A monorail trolley has a hollow column beside the rail; the load bar hangs from it and swivels on an upright 25 mm pin. This arm holds the pin's upper end and carries a bumper tray. Datum: the pin's axis; x across the rail, y along it.

- Column cheeks: inner faces at y = ±85.65, edges at x = -55. The column's rail-side wall stands on the arm from x = -64.5 to -55.
- Two 12 mm square strips fill the column's outer corners, from x = -138.1 to -126.1 and |y| = 73.65 to 85.65. A cover closes it at x = -138.1. The arm must close off the belt space between them.
- The tray lies on top, held by M8 screws at x = ±30, y = -120 and -240. It weighs about 10 kg, centred near y = -310.
- The pin's full diameter ends 3 mm below the arm's top face. The pin pushes with up to 5 kN along the rail. A lifting table that runs too far pushes up around the pin with 2 kN.
- The second trolley needs the mirror image.
- 80 a year.

The tray and the column's wall both stand on this arm's top face, so it is a flat plate: S355, 12.7 mm thick, laser-cut and welded into the column. The pin fills 9.7 mm of that thickness, and its 5 kN over 25 × 9.7 mm is 21 MPa of bearing pressure. The pin's seat is drilled and reamed after welding, in one pass with the seat below, because weld shrinkage would put separate holes out of line.

Toward the tray the plate is 90 mm wide and runs to y = -260, 20 mm past the last screws. The tray's weight bends it with 22 N·m at the column, about 9 MPa. The table's push bends the full width with 2,000 × 55 = 110 N·m, about 24 MPa.

Inside the column, a tongue passes between the corner strips with 1.65 mm at each side and stops 1.1 mm short of the cover. The M8 threads go right through. Turned over, the same plate is the mirror image that the second trolley needs.

The model, in CadQuery:

```python
"""Upper arm."""

import cadquery as cq

T_CHEEK = 6.35
T_PLATE = 12.7
COLUMN_OUT, COLUMN_IN, COLUMN_HALF = -140, -55, 92
INSIDE_HALF = COLUMN_HALF - T_CHEEK
PIN_D = 25
TRAY_BOLTS = [(x, y) for x in (-30, 30) for y in (120, 240)]  # distances from the pin's axis; y counts toward the tray


def make_upper_arm():
    reach = TRAY_BOLTS[-1][1] + 20
    tongue = [(-124, INSIDE_HALF), (-124, 72), (COLUMN_OUT + 3, 72)]  # closes the belt's room between the cover strips
    rounded = [(-45, -INSIDE_HALF, 8), (-45, -reach, 10), (45, -reach, 10), (45, 35, 30)]
    outline = [
        *[(x, -y) for x, y in tongue[::-1]],
        *[(x, y) for x, y, r in rounded],
        (COLUMN_IN + 10, INSIDE_HALF),
        *tongue,
    ]
    arm = cq.Workplane("XY").polyline(outline).close().extrude(T_PLATE)
    for x, y, r in rounded:
        arm = arm.edges(cq.selectors.NearestToPointSelector((x, y, T_PLATE / 2))).fillet(r)

    return (
        arm.faces(">Z").workplane(origin=(0, 0, 0))
        .hole(PIN_D)
        .pushPoints([(x, -y) for x, y in TRAY_BOLTS])
        .hole(8)
    )


result = make_upper_arm()
```
